Design the finger piece that opens the air valve of a pistol-grip tool.

Datum: the front face of the valve bushing, on the valve stem's axis. The stem is 4.92 mm in diameter, plain and round, and at rest its end stands 11 mm in front of that face. Your piece fastens to it, moves back 4 mm and must then stop against the bushing, so that a hard squeeze does not load the stem.

It slides in a pocket in the housing, 5.5 mm deep. At the bushing's face the pocket is 14.8 mm wide and reaches 14.4 mm above the axis and 8.9 mm below. Its corner radii are 3.4 mm at the top and 6.4 mm at the bottom. The pocket must keep the piece from turning.

One gloved finger presses with up to 30 N, often off centre. Rain, grit and knocks are usual. It must come off for service. 10,000 a year.

Knocks and a screw thread in a small piece favour metal, and the curved shape favours casting, so this is a zinc die-casting, tumbled and painted. It parts on its rear face, which is hidden in the pocket.

The body is 14 mm wide and 22.5 mm high, which leaves 0.4 mm all round at the pocket's floor. Its rear face rests 4 mm from the bushing and is itself the stop. The front is hollowed to a 22 mm radius for the finger, with rounded edges.

The stem enters a 5 mm hole, 7 mm deep, cast undersize and drilled out. An M4 set screw from below holds it, 4 mm in from the rear face, so the trigger comes off with one key. Above the stem a pocket 6.5 × 9.5 mm is cored from behind, to save zinc and keep the walls more even.

The part in CadQuery (millimetres):

```python
"""Trigger, at rest. X runs to the rear and Y up; the bushing's front face, on the stem's axis, is at X = 51, Y = -43, Z = 0."""

from math import radians, tan
import cadquery as cq

THROTTLE_Y = -43
TRIGGER_X, TRIGGER_L, TRIGGER_W, TRIGGER_TOP, TRIGGER_LOW, TRIGGER_SCREW_X, HOLLOW_R = 35, 12, 14, -29, -51.5, 43, 22
TRIGGER_REAR = TRIGGER_X + TRIGGER_L
TRIGGER_SCREW_D = 4
STEM_D = 5
STEM_X = 40


def drill(body, at, along, d, depth, point=0):
    """Cuts a hole; point is the drill's angle, or 0 for a flat floor."""
    at, along = cq.Vector(*at), cq.Vector(*along)
    body = body.cut(cq.Workplane(obj=cq.Solid.makeCylinder(d / 2, depth, at, along)))
    if point:
        tip = cq.Solid.makeCone(d / 2, 0, d / 2 / tan(radians(point / 2)), at + along * depth, along)
        body = body.cut(cq.Workplane(obj=tip))
    return body


def rear_plane(y):
    """The trigger's rear face, looking into the part."""
    return cq.Plane(origin=(TRIGGER_REAR, y, 0), xDir=(0, 1, 0), normal=(-1, 0, 0))


def trigger_casting():
    middle = (TRIGGER_TOP + TRIGGER_LOW) / 2
    section = (
        cq.Sketch()
        .rect(TRIGGER_TOP - TRIGGER_LOW, TRIGGER_W)
        .vertices("<X")
        .fillet(6)
        .reset()
        .vertices(">X")
        .fillet(3)
        .reset()
    )
    hollow = (
        cq.Workplane("XY")
        .center(TRIGGER_X + 2 - HOLLOW_R, middle)
        .circle(HOLLOW_R)
        .extrude(TRIGGER_W, both=True)
    )
    trigger = (
        cq.Workplane(rear_plane(middle))
        .placeSketch(section)
        .extrude(TRIGGER_L + 1, taper=1)
        .cut(hollow)
    )
    trigger = trigger.edges().filter(lambda e: e.BoundingBox().xmax < TRIGGER_X + 3).fillet(2.5)

    pocket = cq.Sketch().rect(6.5, TRIGGER_W - 4.5).vertices().fillet(1.5).reset()
    core = (
        cq.Workplane(rear_plane(TRIGGER_TOP - 5.5))
        .placeSketch(pocket)
        .extrude(7, taper=2.5)
    )
    return trigger.cut(core)  # cored from behind


trigger = trigger_casting()
trigger = drill(trigger, (TRIGGER_REAR, THROTTLE_Y, 0), (-1, 0, 0), STEM_D, TRIGGER_REAR - STEM_X, 118)
trigger = drill(trigger, (TRIGGER_SCREW_X, THROTTLE_Y, 0), (0, -1, 0), TRIGGER_SCREW_D, 10)

result = trigger
```
